A micro servo's gears need a cover that also mounts it. Heights are from the deck it stands on, x from mid-case. At x = 4.9 turns a 10 mm output wheel, topping out at 6.45 mm, with a 3.96 mm journal up to 8.3 mm, where the horn's spline begins; the journal loads the cover with about 25 N. A lug on the wheel, 1.4 mm wide, 2.8 to 4.3 mm from the axis and 7.05 mm high, points to the front at centre and must stop just beyond 90 degrees each way. At x = -1.3 a 1.2 mm pin ends at 7.4 mm and pushes sideways with 15 N; round it a 10.22 mm wheel reaches 3.75 mm and a 3.52 mm pinion 6.55 mm. Pegs, 1 mm wide and 1.25 mm high, stand at (9.65, -4.75) and (-9.65, 4.75); 1 mm screws rise 3.15 mm at the other corners. The panel has a 21.8 x 12 mm cut-out and 1.7 mm screws 27 mm apart. We need 300,000 a year.

Only the output wheel and the pin need the full height. So the flat top stays at 5 mm, and a round turret with a lobe over the pin rises to 7.9 mm.

Nylon suits the walls, which thin to about 0.55 mm beside the wheels. The output bore is 4.0 mm and bears over 1.35 mm between its chamfers: 25 N / (4 x 1.35) = 4.6 MPa. A boss under the roof gives that length and stops the wheel when a horn is pulled. A second boss holds the pin in a 1.22 mm socket.

A 0.8 mm rib runs out from the boss on both sides, 1.0 mm behind the axis, and meets the lug 4 degrees past each end of travel.

The peg by the output fits a round socket. The other socket is a slot 0.3 mm longer, so unequal shrinkage of the two shells can't jam it. The screws form their threads in pilot holes about 0.8 mm wide. The tabs are 1.5 mm thick and blended into the end walls.

The part in CadQuery (millimetres):

```python
"""Top cover."""

import math
import cadquery as cq

LENGTH, WIDTH, CORNER_R = 21.5, 11.7, 0.55
DRAFT = 0.5
SLOPE = math.tan(math.radians(DRAFT))
WALL = 1.1
EDGE_R = 0.2
LEAD_IN = 0.15
INSIDE_R, FLOOR_R = 0.35, 0.25
POST = 2.2  # side of the screw posts in the corners
PIN_X = -1.3
OUTPUT_X = 4.9
OUTPUT_Z, OUTPUT_FACE = 3.95, 2.5
STACK_TOP = 6.55
END_PLAY, SNUG = 0.1, 0.05
LOCATING_PLAY = 0.02
PIN_D = 1.2
PIN_TOP = 7.4
PIN_SPARE = 0.15  # over the pin in the cover's socket; its length is bought to 0.1 either way
TURRET_BORE = 4.0
LUG_W = 1.4
RIB_T = 0.8
CORNER_X, CORNER_Y = 9.65, 4.75
LONG_SCREWS = [(CORNER_X, CORNER_Y), (-CORNER_X, -CORNER_Y)]
PEGS = [(CORNER_X, -CORNER_Y), (-CORNER_X, CORNER_Y)]
PEG_D = 1.0
PEG_SLOT = 0.3  # what the second peg's socket is longer than wide
CLEAR_D = 1.1
SCREW_PITCH = 0.25
PILOT_D = 0.8
FLAT_Z, TURRET_Z, RING_H = 5.0, 7.9, 0.3
TURRET_R, LOBE_R, NECK_R, TURRET_EDGE_R, TURRET_ROOT_R, RING_D = 5.8, 2.95, 0.8, 0.3, 0.25, 5.9
TAB_SPAN, TAB_W, TAB_Z, TAB_T, TAB_ROOT_R, TAB_EDGE_R = 30.4, 10.2, 0.45, 1.5, 0.3, 0.15
TAB_HOLE_D, TAB_PITCH = 2.0, 27.0  # for the two mounting screws, beside a cut-out of 21.8 x 12
RECESS_X, RECESS_L, RECESS_W, RECESS_R, RECESS_DEPTH = -7.45, 5.5, 10.3, 0.7, 0.15
DIMPLE_X, DIMPLE_D, DIMPLE_DEPTH = (-1.8, 0.1), 1.7, 0.08
PIP_D, PIP_H = 0.7, 0.2  # in the dimple next to the ring
CEILING_Z, ROOF_T, GEAR_ROOM_R, LOBE_ROOM_R = 4.1, 0.7, 5.3, 2.15
BEARING_BOSS_D, SOCKET_BOSS_D, STOP_REACH, STOP_GAP = 5.2, 2.6, 4.4, 0.3
UP = (True, True, False)


def level(z):
    """A horizontal workplane at that height."""
    return cq.Workplane("XY", origin=(0, 0, z))


def shell_room(z):
    """The inside of a shell in plan: the walls, and a post in each corner."""
    room = (
        cq.Sketch()
        .rect(LENGTH - 2 * WALL, WIDTH - 2 * WALL)
        .rarray(LENGTH, WIDTH, 2, 2)
        .rect(2 * POST, 2 * POST, mode="s")
        .reset()
        .vertices()
        .fillet(INSIDE_R)
    )
    return level(z).placeSketch(room)


def turret_outline(z, turret_r, lobe_r):
    """The round turret over the output, blended into the lobe over the gear pin."""
    turret, lobe, apart = cq.Vector(OUTPUT_X, 0), cq.Vector(PIN_X, 0), OUTPUT_X - PIN_X
    along = ((lobe_r + NECK_R) ** 2 - (turret_r + NECK_R) ** 2 + apart**2) / (2 * apart)
    neck = lobe + cq.Vector(along, math.sqrt((lobe_r + NECK_R) ** 2 - along**2))
    on_turret, on_lobe = (neck + (centre - neck).normalized() * NECK_R for centre in (turret, lobe))
    waist = neck + ((on_turret + on_lobe) * 0.5 - neck).normalized() * NECK_R
    return (
        level(z)
        .moveTo(on_turret.x, on_turret.y)
        .threePointArc((waist.x, waist.y), (on_lobe.x, on_lobe.y))
        .threePointArc((PIN_X - lobe_r, 0), (on_lobe.x, -on_lobe.y))
        .threePointArc((waist.x, -waist.y), (on_turret.x, -on_turret.y))
        .threePointArc((OUTPUT_X + turret_r, 0), (on_turret.x, on_turret.y))
        .close()
    )


def drafted(outline, height, end_r=0):
    """The outline extruded upwards, narrowing on the way and rounded at that end."""
    prism = outline.extrude(height, taper=DRAFT)
    if end_r:
        prism = prism.faces(">Z").edges().fillet(end_r)
    return prism


def case_outline(z):
    return level(z).placeSketch(cq.Sketch().rect(LENGTH, WIDTH).vertices().fillet(CORNER_R))


def pilot_hole(depth):
    """For a screw that forms its own thread: drafted, with a lead-in one pitch deep."""
    bore = cq.Solid.makeCone(PILOT_D / 2 + SCREW_PITCH * SLOPE, PILOT_D / 2 - depth * SLOPE, depth)
    lead_in = cq.Solid.makeCone(CLEAR_D / 2, PILOT_D / 2 - SCREW_PITCH * SLOPE, SCREW_PITCH)
    return cq.Workplane(obj=bore).union(cq.Workplane(obj=lead_in))


def rims(part, z, diameter):
    """The round edges of that diameter at that height."""
    return (
        part.edges("%CIRCLE")
        .filter(lambda e: abs(e.Center().z - z) < 1e-3 and abs(2 * e.radius() - diameter) < 0.01)
        .vals()
    )


def mounting_tabs():
    """Both tabs of the cover, with their blends, rounded upper edges and holes."""
    top = TAB_Z + TAB_T
    return (
        level(0)
        .box(LENGTH - SNUG, TAB_W, FLAT_Z / 2, centered=UP)
        .union(level(TAB_Z).box(TAB_SPAN, TAB_W, TAB_T, centered=UP))
        .edges("|Y exc (<X or >X or <Z or >Z)")
        .fillet(TAB_ROOT_R)
        .edges("|Z and (<X or >X)")
        .fillet(CORNER_R)
        .edges()
        .filter(lambda e: abs(e.Center().z - top) < 1e-3 and abs(e.Center().x) > TAB_PITCH / 2)
        .fillet(TAB_EDGE_R)
        .cut(level(0).rarray(TAB_PITCH, 1, 2, 1).circle(TAB_HOLE_D / 2).extrude(FLAT_Z / 2))
    )


def turret():
    """Turret and lobe, blended into the cover's flat top; the blend runs out at the walls."""
    foot = turret_outline(CEILING_Z, TURRET_R, LOBE_R).offset2D(TURRET_ROOT_R).extrude(FLAT_Z - CEILING_Z)
    return (
        drafted(turret_outline(CEILING_Z, TURRET_R, LOBE_R), TURRET_Z - CEILING_Z, TURRET_EDGE_R)
        .union(foot)
        .faces("|Z")
        .faces(">Z[1]")
        .wires(cq.selectors.LengthNthSelector(0))
        .edges()
        .fillet(TURRET_ROOT_R)
        .intersect(drafted(case_outline(TAB_Z), 2 * TURRET_Z - TAB_Z))
    )


roof = TURRET_Z - ROOF_T
bearing_z = OUTPUT_Z + OUTPUT_FACE + END_PLAY
socket_z = STACK_TOP + END_PLAY

# Box, widest at the underside of the tabs
cover = drafted(case_outline(TAB_Z), FLAT_Z - TAB_Z, EDGE_R).union(case_outline(0).extrude(TAB_Z))

# Mounting tabs, blended into the end walls above and below
cover = cover.union(mounting_tabs())

# Turret, lobe and the ring round the output
cover = (
    cover.union(turret())
    .union(level(TURRET_Z).moveTo(OUTPUT_X, 0).circle(RING_D / 2).extrude(RING_H))
    .faces(">Z")
    .edges()
    .fillet(EDGE_R)
)

# Label recess, and two dimples on the lobe, one with a pip
recess = (
    cq.Workplane("XY", origin=(RECESS_X, 0, FLAT_Z - RECESS_DEPTH))
    .box(RECESS_L, RECESS_W, RECESS_DEPTH, centered=UP)
    .edges("|Z")
    .fillet(RECESS_R)
)
dimples = (
    level(TURRET_Z - DIMPLE_DEPTH)
    .pushPoints([(x, 0) for x in DIMPLE_X])
    .circle(DIMPLE_D / 2)
    .extrude(DIMPLE_DEPTH)
)
pip = cq.Workplane(obj=cq.Solid.makeCone(PIP_D / 2, PIP_D / 4, PIP_H)).translate(
    (DIMPLE_X[1], 0, TURRET_Z - DIMPLE_DEPTH)
)
cover = cover.cut(recess).cut(dimples).union(pip)

# Gear room; the walls thin beside the wheels
cover = (
    cover.cut(drafted(shell_room(0), CEILING_Z, FLOOR_R))
    .cut(drafted(level(0).moveTo(PIN_X, 0).circle(GEAR_ROOM_R), CEILING_Z))
    .cut(drafted(turret_outline(0, GEAR_ROOM_R, LOBE_ROOM_R), roof, FLOOR_R))
)

# Under the roof: output bearing, stop rib and the pin's socket
bearing = level(bearing_z).moveTo(OUTPUT_X, 0).circle(BEARING_BOSS_D / 2).extrude(roof - bearing_z)
stop_rib = cq.Workplane("XY", origin=(OUTPUT_X - STOP_REACH, LUG_W / 2 + STOP_GAP, bearing_z)).box(
    STOP_REACH + GEAR_ROOM_R, RIB_T, roof - bearing_z, centered=False
)
socket_boss = level(socket_z).moveTo(PIN_X, 0).circle(SOCKET_BOSS_D / 2).extrude(roof - socket_z)
socket = (
    level(STACK_TOP)
    .moveTo(PIN_X, 0)
    .circle((PIN_D + LOCATING_PLAY) / 2)
    .extrude(PIN_TOP + PIN_SPARE - STACK_TOP)
)
cover = (
    cover.union(bearing.union(stop_rib))
    .union(socket_boss)
    .cut(socket)
    .cut(level(0).moveTo(OUTPUT_X, 0).circle(TURRET_BORE / 2).extrude(TURRET_Z + 2 * RING_H))
)
cover = cover.newObject(
    rims(cover, TURRET_Z + RING_H, TURRET_BORE) + rims(cover, bearing_z, TURRET_BORE)
).chamfer(LEAD_IN)
cover = cover.newObject(rims(cover, socket_z, PIN_D + LOCATING_PLAY)).chamfer(LEAD_IN / 2)

# Pilot holes and the pegs' sockets, cored up to the ceiling under the flat top
for x, y in LONG_SCREWS:
    cover = cover.cut(pilot_hole(CEILING_Z).translate((x, y, 0)))
peg_r = (PEG_D + LOCATING_PLAY) / 2
peg_socket = cq.Workplane(obj=cq.Solid.makeCone(peg_r, peg_r - FLAT_Z * SLOPE, CEILING_Z))
cover = cover.cut(peg_socket.translate((*PEGS[0], 0)))

# The peg by the output places the cover; the other clocks it, in a slot that points at the first
peg_slot = (
    level(0)
    .pushPoints([PEGS[1]])
    .slot2D(PEG_SLOT + 2 * peg_r, 2 * peg_r, -math.degrees(math.atan(CORNER_Y / CORNER_X)))
)
cover = cover.cut(drafted(peg_slot, CEILING_Z))

result = cover
```
